This E-shaped half closes the magnetic path of a 25 kHz flyback transformer and stores its energy. Sizes are from the mating plane and the centre line.

- Stock half: level legs; two contact faces, 48.75 mm apart inside and 70.5 mm over the outsides, 31.6 mm deep.
- Coil former: centred bore 22 x 32 mm; needs 48.0 mm between outer legs and reaches 21.9 mm behind the mating plane.
- Strap: passes round the back, 32.7 to 33.2 mm behind the mating plane.
- With the stock half: 500 to 750 nH per turn squared, and at least 26 mJ a cycle.
- Loss at 200 mT, 25 kHz and 100 °C: at most 9 W.
- Handling squeeze across the outer leg ends: 350 N.
- Works limits: blanks stray 1% in size; finishing removes at most 0.5 mm from a face.
- Quantity: 200,000 a year.

Loss at 25 kHz rules out steel sheet, so the piece is solid manganese-zinc ferrite, dry pressed and sintered. One E section runs through the full 31.6 mm depth, which lets two punches press it without draft.

The centre leg is 21.65 mm wide: 1% growth gives 21.87 mm, still inside the bore. Its 684 mm² carries all the flux. The 10.7 mm back and 10.875 mm outer legs each carry about half.

The centre leg stops 1.5 mm short of the mating plane. With fringing, this gap gives about 608 nH and stores about 35 mJ at 300 mT. Grinding cannot remove 1.5 mm, so the leg is cut back before firing and only finished with the wheel.

Window roots have a 0.8 mm radius against cracks. The back corners have 3.5 mm, against chips and for the strap. The 350 N squeeze puts about 16 MPa in the back, a third of the ferrite's tensile strength of about 48 MPa.

The part in build123d (millimetres):

```python
"""Core, standing on its back at Z = 0, with the mating plane at Z = HEIGHT.

One E section through the whole depth, along which it is pressed.
"""

from build123d import *

LENGTH = 70.5
HEIGHT = 32.95  # 32.7 to 33.2, to the ground ends of the outer legs, which meet the other half
CENTRE_LEG = 21.65
DEPTH = 31.6
SPAN = 48.75
WINDOW_HEIGHT = 22.25
BACK = HEIGHT - WINDOW_HEIGHT
GAP = 1.5
CORNER_R = 3.5
ROOT_R = 0.8
STANDING = (Align.CENTER, Align.MIN)
height = HEIGHT

leg = height - BACK
with BuildPart() as core:
    with BuildSketch(Plane.XZ) as section:
        Rectangle(LENGTH, height, align=STANDING)
        # Two winding windows, with the centre leg between them
        with Locations((0, BACK)):
            Rectangle(SPAN, leg, align=STANDING, mode=Mode.SUBTRACT)
            Rectangle(CENTRE_LEG, leg - GAP, align=STANDING)
        # Window roots and back corners are rounded against cracks and chips
        roots = section.vertices().group_by(Axis.Y)[1]
        fillet(roots, ROOT_R)
        corners = section.vertices().group_by(Axis.Y)[0]
        fillet(corners, CORNER_R)
    extrude(amount=DEPTH / 2, both=True)

result = core.part
```
